Everything that a helicopter's line lifts here hangs from one 12 mm pin, and this piece ties that pin to a tube's flat deck. Take the pin's axis as datum: the deck is 33 mm below it and 100 mm wide. On the pin turns a toggle 24 mm wide and 12 mm in radius, with a 1 mm bush flange on each side. M8 bolts can go down through the deck on its centre line, 33 mm to one side of the pin and 47 mm to the other. A snatch pulls with 2,050 N, up to 20° sideways along the pin, and acts 38 mm above the pin. The pull also swings fore and aft as the load pitches. The pin's shouldered grip is 48.3 mm long. It works in sea water; five are needed a year.

The clevis is one milled piece of 6061-T6, so no weld lies in the lifting path. Toggle and flanges take 26 mm, and the slot is 27 mm. The body is 48 mm wide, 0.3 mm less than the pin's grip, so the nut tightens on the pin's shoulder and doesn't squeeze the cheeks. Each cheek is (48 − 27) / 2 = 10.5 mm thick.

The sideways pull decides the bearing. One cheek takes half of the upright part, 963 N, plus 2,050 × sin 20° × 38 / 37.5 = 710 N from tilting. That is 1,673 / (12 × 10.5) = 13 MPa, low for this alloy.

The base is 10 mm thick and 104 mm long, and takes the two M8 bolts on the centre line, inside the slot. The cheeks run its full length, sloping from a 19 mm radius round the pin to the ends, and so stiffen it between the bolts. The slot is open at both ends, which lets the toggle swing fore and aft.

CAD program (CadQuery, mm):

```python
"""Lift clevis. The pin's axis runs along Y at x = 188, z = 226; Z points up from the deck."""

import math

import cadquery as cq

CLEAR = {3: 3.4, 4: 4.5, 5: 5.5, 6: 6.6, 8: 9}
CAGE_L = 825
HOOP_W = 40
HOOP_X = (0, 215, 586, CAGE_L - HOOP_W)
TUBE_H = 50
TUBE_Z = 143
DECK_Z = TUBE_Z + TUBE_H
LIFT_X, LIFT_Z, LIFT_PIN_D = 188, 226, 12
CLEVIS_X, CLEVIS_W, CLEVIS_BASE, CLEVIS_R, CLEVIS_BOLT_X = (143, 247), 48, 10, 19, (155, HOOP_X[1] + HOOP_W / 2)
TOGGLE_W = 24
CLEVIS_SLOT = TOGGLE_W + 3


def crown(angle):
    """The point of the crown's arc at an angle, in X and Z."""
    a = math.radians(angle)
    return LIFT_X + CLEVIS_R * math.cos(a), LIFT_Z + CLEVIS_R * math.sin(a)


base = DECK_Z + CLEVIS_BASE

slot = cq.Workplane("XY", origin=(CLEVIS_X[0], 0, base)).box(
    CLEVIS_X[1] - CLEVIS_X[0], CLEVIS_SLOT, LIFT_Z + CLEVIS_R - base, centered=(False, True, False)
)

clevis = (
    cq.Workplane("XZ")
    .moveTo(*crown(48))
    .threePointArc(crown(93), crown(138))
    .lineTo(CLEVIS_X[0], base)
    .lineTo(CLEVIS_X[0], DECK_Z)
    .lineTo(CLEVIS_X[1], DECK_Z)
    .lineTo(CLEVIS_X[1], base)
    .close()
    .extrude(CLEVIS_W / 2, both=True)
    .cut(slot)
    .copyWorkplane(cq.Workplane("XZ", origin=(0, CLEVIS_W / 2, 0)))
    .moveTo(LIFT_X, LIFT_Z)
    .circle(LIFT_PIN_D / 2)
    .cutBlind(CLEVIS_W)
    .copyWorkplane(cq.Workplane("XY", origin=(0, 0, base)))
    .pushPoints([(x, 0) for x in CLEVIS_BOLT_X])
    .circle(CLEAR[8] / 2)
    .cutBlind(-CLEVIS_BASE)
)

result = clevis
```
